A small elastic stop has to catch a 0.52 kg slide at 0.5 m/s while air keeps pulling it with 81 N, many times a minute, at 0 to 60 °C. It lives in a blind pocket in the slide's aluminium end plate: from the plate's face the pocket is 7 mm across and 2.2 mm deep, with an undercut 7.7 mm across in its last 0.9 mm, and a smooth steel hexagon, 7 mm across flats and 0.4 mm off the pocket's axis, meets it squarely. Metal must not touch metal, the part is pushed in by hand and must stay there, and the maker needs 5,000 a year.

The slide brings ½ × 0.52 × 0.5² = 0.065 J. At an estimated 400 N/mm, a polyurethane plug of Shore 95 A absorbs that and the 81 N pull in 0.8 mm. It therefore stands 1 mm proud: 3.2 mm high in a 2.2 mm pocket. The stiffness is still to be tested.

The plug is 6.2 mm across. That leaves 0.4 mm all round in the pocket for it to bulge, and the hexagon covers it fully despite the offset. The room doesn't last for the whole 0.8 mm, though: TPU keeps its volume, and the plug has 105 mm³, the pocket only 92 mm³. The other 13 mm³, spread over the pocket's 38 mm², make a layer 0.3 mm thick, so the pocket is full after about 0.7 mm. From there the plug is much stiffer. It stops the slide a little sooner and harder than the estimate's 0.8 mm and 320 N, still with no metal touching, but its rim is squeezed over the pocket's edge. The test must therefore cover the peak force and the wear of that rim too.

A bead 7.6 mm across and 0.8 mm high snaps into the undercut, so neither glue nor a screw is needed. Its lower edge is chamfered by 0.3 mm to start it into the pocket. A 1 mm hole through the middle lets out the air that would otherwise be trapped behind it.

TPU is injection moulded, with parting line and gate on the bead, where the pocket hides them.

The model, in FreeCAD:

```python
"""Stop buffer, along z from the pocket's floor to the end that meets the hexagon."""

import FreeCAD as App
import Part
from FreeCAD import Vector

EDGE = 0.3  # broken edges and lead-ins
BEAD_H = 0.8
STOP_BUFFER_D, STOP_BUFFER_H, STOP_BEAD_D, STOP_VENT_D = 6.2, 3.2, 7.6, 1


def rims(part, d, z):
    """The circular edges of that diameter at that height."""
    return [e for e in part.Edges if isinstance(e.Curve, Part.Circle)
            and abs(2 * e.Curve.Radius - d) < 1e-3 and abs(e.Curve.Center.z - z) < 1e-3]


d = STOP_BUFFER_D
height = STOP_BUFFER_H
bead_d = STOP_BEAD_D
vent_d = STOP_VENT_D

buffer = Part.makeCylinder(bead_d / 2, BEAD_H)
buffer = buffer.fuse(Part.makeCylinder(d / 2, height)).removeSplitter()
buffer = buffer.cut(Part.makeCylinder(vent_d / 2, height + 2, Vector(0, 0, -1)))
buffer = buffer.makeChamfer(EDGE, rims(buffer, bead_d, 0))
buffer = buffer.makeFillet(EDGE, rims(buffer, d, height))

result = buffer
Part.show(result)
```
